A tracked firefighting robot needs the floor, front and rear of its watertight hull. Datum: middle of the floor's underside; y rearward, z up.

- Flat side walls close it at both sides, inner faces 426.5 mm apart.
- Front and rear outer faces at y ±464; top at z 275.7.
- A lid's gasket rests along the top at both ends, from |y| 438 to 457.
- The lower front corner must rise at 45° or more, to z 110 at least.
- Ram at the front: four M10 at x ±50, z 154 and 208. It pushes with 2,000 N; a 12.7 mm plate inside passes this to the side walls.
- Rear wall, z 186: M12 at x -182; M22 at -140, -78 and 0; M24 at 85; M28 at 155.
- Rear wall fuses: M40 at x -56, z 114; M22 at x -4, 32 and 68, z 94 and 134.
- Two rails at x ±75 carry a 16 kg battery.
- Outdoors, hosed down. 100 a year.

The hull must stay dry, so I want few seams. One 3.04 mm sheet of S235 makes front, nose, floor and rear with five bends, and only its two long edges are left to weld to the side walls. At 100 a year, laser and press brake need no tooling, and every opening is cut in the flat blank.

The nose runs from 104 mm behind the front face up to z 120, a slope of 49°. The top edges turn inward as 28 mm lips. After the bend's outside radius of about 6 mm, 22 mm stays flat, which takes the 19 mm gasket strip. The lips also stiffen the end walls.

The bottom has no holes at all. The rear openings are 0.3 to 0.5 mm over their threads, and the fuse holes keep at least 13.5 mm of metal between them. The sheet alone wouldn't spread the ram's 2,000 N, so its four 11 mm holes match the thick plate behind. Powder coating follows welding.

The model, in CadQuery:

```python
"""Hull floor. Its underside lies at z = 120 here, so every z is 120 more than in the brief."""

import cadquery as cq

T2H = 2.28
T3 = 3.04
T5 = 4.76
CLEAR = {3: 3.4, 4: 4.5, 5: 5.5, 6: 6.6, 8: 9, 10: 11, 12: 13, 16: 18}  # clearance holes
DECK_Z = 400
DECK_UNDER = DECK_Z - T2H
HULL_X, HULL_Y, HULL_TOP, HULL_LIP = 218, 464, DECK_UNDER - 2, 28
BELLY, NOSE_Z, NOSE_Y = 120, 240, -360  # underside
WALL_X = HULL_X - T5
PANEL_Z = 306  # rear panel
PANEL = {"breather": (-182, 12.5), "tow": (-140, 22.5), "isolator": (-78, 22.5), "stop": (0, 22.3), "socket": (85, 24.5), "display": (155, 28.5)}  # x, hole
FUSES = {"main": ("Fuse holder", 80, (-56, 234)), "converter": ("Branch fuse", 15, (-4, 254)), "display": ("Display fuse", 1, (32, 254)), "controller": ("Controller fuse", 5, (68, 254)),
         "charge": ("Branch fuse", 15, (-4, 214)), "drives": ("Drives fuse", 10, (32, 214)), "monitor": ("Monitor fuse", 3, (68, 214))}  # piece, amperes, x and z in the rear wall
MAIN_HOLDER, SMALL_HOLDER = ((48, 24), 40, 64), ((27, 18), 22, 48)  # screw cap, thread, depth; for cartridges 22 x 58 and 10 x 38, IEC 60269
HOLDERS = {name: MAIN_HOLDER if name == "main" else SMALL_HOLDER for name in FUSES}
RAM_PLATE_Z = 301
RAM_BOLTS = (100, 54)

lip = HULL_Y - HULL_LIP

# bent sheet, with inside radius T3
floor = (
    cq.Workplane("YZ")
    .polyline([(-HULL_Y, HULL_TOP), (-HULL_Y, NOSE_Z), (NOSE_Y, BELLY), (HULL_Y, BELLY), (HULL_Y, HULL_TOP)])
    .close()
    .extrude(WALL_X, both=True)
    .edges("|X")
    .fillet(T3 + T3)
    .faces("|X")
    .shell(-T3)
)

# opening between the lips
opening = (
    cq.Workplane("XY", origin=(0, 0, HULL_TOP - 2 * T3))
    .rect(2 * WALL_X + 2, 2 * lip)
    .extrude(3 * T3)
)
floor = floor.cut(opening)

# ram plate bolts in the front wall
ram_holes = (
    cq.Workplane("XZ", origin=(0, -HULL_Y, RAM_PLATE_Z))
    .rarray(*RAM_BOLTS, 2, 2)
    .circle(CLEAR[10] / 2)
    .extrude(-T3)
)
floor = floor.cut(ram_holes)

# rear panel and fuse holders
rear_holes = cq.Workplane("XZ", origin=(0, HULL_Y, 0))
for x, d in PANEL.values():
    rear_holes = rear_holes.moveTo(x, PANEL_Z).circle(d / 2)
for name, (_, _, at) in FUSES.items():
    rear_holes = rear_holes.moveTo(*at).circle(HOLDERS[name][1] / 2 + 0.25)
floor = floor.cut(rear_holes.extrude(T3))

result = floor
```
